A coil former sits on a limb of stacked steel sheets whose thickness varies by 0.25 mm either way. This part takes up the slack behind the limb, so that the coil cannot rattle at 100 to 120 Hz. There is one per coil, 30,000 a year.

The datum is the former's top face, where a groove opens beside the limb. The groove is 68 mm deep, and 23 mm wide at the mouth, narrowing to 20.6 mm. At the mouth its back wall stands 2.25 mm from a nominal limb and slopes towards it by 1°. The limb's face is upright and flat, and covered with 0.5 mm of steel angle or pressboard, from which the 2.25 mm is measured.

Above the mouth, a wall 18 mm high carries on from the groove's back wall, leaning away from the top yoke by 0.5°, and leaves a narrow slot beside it. The part goes in from there, after the yoke is on, and must not rise above that wall. Resin bonds it later. It has to insulate and survive 130 °C.

Slack that varies by ±0.25 mm calls for a taper. I give the wedge the groove's own 1° slope, so that on a nominal limb it bears along 35 mm of its length: the level face on the limb, the sloped face on the groove.

It is 50 mm long and 1.38 mm thick at the tip. The slope would make the head 2.25 mm thick, but the 15 mm next to it are cut back, which leaves 2.05 mm. On a nominal limb, its head is flush with the former's top. A change of 0.25 mm moves it 0.25 / tan 1° = 14.3 mm. On the thinnest limb its tip is 64.3 mm deep, still short of the groove's end. On the thickest it stands 14.3 mm proud, below the 18 mm wall, and the cut is there for this case. The wall leans back by only 0.5°, so 14.3 mm up the slot is 2.25 - 0.25 + 14.3 x tan 0.5° = 2.12 mm wide. With a head 2.25 mm thick, the wedge would stop about 23 mm proud, above the wall, unless it were forced. So I cut its sloped face back by 0.2 mm over the 15 mm next to the head. The head, 2.05 mm thick, clears the wall by 0.07 mm, the wedge stands 14.3 mm proud without trimming, and 35 mm of its length still bears.

A slope of 1° is far below the angle of friction, so it stays put until the resin cures. The width of 20 mm clears the narrow end of the groove, and 3 mm radii at the tip's corners help it in. It is injection moulded in PA6-GF30 V0.

The model, in CadQuery:

```python
"""Wedge. Its head is its origin, and its level face lies on the limb."""

from math import radians, tan
import cadquery as cq

STACK = 31.5
ANGLE_T = 0.5
CLAD_X = STACK + 2 * ANGLE_T
CHANNEL_W = 37
WEDGE_L = 50
WEDGE_W = 20
WEDGE_SLOPE = 1
WEDGE_T = (CHANNEL_W - CLAD_X) / 2  # of the full slope, at the head
HEAD_L = 15
HEAD_CUT = 0.2  # clears the former's wall when the wedge stands proud on a thick limb

wedge = (
    cq.Workplane("XZ")
    .polyline([
        (0, 0),
        (WEDGE_L, 0),
        (WEDGE_L, WEDGE_T - WEDGE_L * tan(radians(WEDGE_SLOPE))),
        (HEAD_L, WEDGE_T - HEAD_L * tan(radians(WEDGE_SLOPE))),
        (HEAD_L, WEDGE_T - HEAD_L * tan(radians(WEDGE_SLOPE)) - HEAD_CUT),
        (0, WEDGE_T - HEAD_CUT),
    ])
    .close()
    .extrude(WEDGE_W / 2, both=True)
    .edges("|Z and >X")
    .fillet(3)
)

result = wedge
```
